The top plate of a loose lid drops over three 10 mm studs at (-128.5, 0) and (128.5, ±128.5), in mm from its centre, and hand knobs with 20 mm hubs press on it there with up to 1000 N each. Below it are cemented four skirt walls, 290 mm square outside with 3 mm corner radii, and an electrode bed 210 mm square. At (78.5, 128.5) a lead's socket nose, 10 mm across, must pass while its 18 mm shoulder is caught and pulled off as the lid rises; at (-72, -72) a 6 mm post comes up flush with the top face inside a cemented collar 22 mm across, and 200 lids a year are washed at up to 60 °C.

Cementing to the skirt and bed is simplest in one plastic, so the top is routed from 15 mm cast acrylic, 290 mm square.

The worst load is 1000 N at a corner stud, 33 mm outside the bed's corner. The section across that corner, less the lead's hole, is about 101 mm wide, so in an 8 mm top 33,200 / (101 x 8² / 6) would give 31 MPa. Under a held load cast acrylic bears only about 10 MPa before it crazes, a third of this. The top is therefore 15 mm thick; less the lead's recess, 33,200 / (91 x 15² / 6) gives 9.7 MPa, without counting the skirt's help. The peak at the bed's corner will be higher, so probably above 10 MPa, and needs a test.

Recesses 7 mm deep take the hubs (24 mm wide) and the lead's shoulder (22 mm), so that these bear 8 mm above the underside, within reach of the studs and the plug. The hubs are 10 mm high, which leaves 3 mm between the knobs' grips and the top. The post also ends 8 mm above the underside. That is 7 mm below the top face and not flush with it, but the plug on it still stands 15 mm above that face, so the post needs no change.

The stud holes are 12 mm, with 1 mm of play a side, so the lid drops on easily. The lead's hole is 13 mm: the nose still passes with the lid off centre, and the shoulder cannot. These four holes are flared by 1.5 mm underneath, to find the stud and plug tips. The post's hole is 7 mm. A seat round it, 22.2 mm wide and 8 mm deep, centres the collar for cementing. The upper edge is rounded to 2 mm.

CAD program (build123d, mm):

```python
"""Lid top."""

from build123d import *

TRAY = 274
CORNER_R = 3
WELL = 240
STUD_AT = (TRAY + WELL) / 4
STUDS = [(-STUD_AT, 0), (STUD_AT, STUD_AT), (STUD_AT, -STUD_AT)]
LID = 290
LID_T = 15
LID_EDGE_R = 2
STUD_CLEAR_D, LEAD_CLEAR_D = 12, 13
HUB_RECESS_D, SHOULDER_RECESS_D, RECESS_DEPTH = 24, 22, 7  # the knobs' hubs and the lead's shoulder bear on their floors
LEAD_IN = 1.5  # under the four holes
PIN_TO_STUD = 50
ANODE_PIN = (STUD_AT - PIN_TO_STUD, STUD_AT)
CATHODE_PIN = (-72, -72)
COLLAR_D = 22
COLLAR_SEAT_D, COLLAR_SUNK = COLLAR_D + 0.2, 8
POST_CLEAR_D = 7

with BuildPart() as top:
    with BuildSketch():
        RectangleRounded(LID, LID, CORNER_R)
    extrude(amount=LID_T)
    fillet(top.edges().group_by(Axis.Z)[-1], LID_EDGE_R)
    with Locations([(x, y, LID_T) for x, y in STUDS]):
        CounterBoreHole(STUD_CLEAR_D / 2, HUB_RECESS_D / 2, RECESS_DEPTH)
    with Locations((*ANODE_PIN, LID_T)):
        CounterBoreHole(LEAD_CLEAR_D / 2, SHOULDER_RECESS_D / 2, RECESS_DEPTH)
    chamfer([hole.edge() for hole in top.faces().sort_by(Axis.Z)[0].inner_wires()], LEAD_IN)
    with Locations((*CATHODE_PIN, LID_T)):
        CounterBoreHole(POST_CLEAR_D / 2, COLLAR_SEAT_D / 2, COLLAR_SUNK)

result = top.part
```
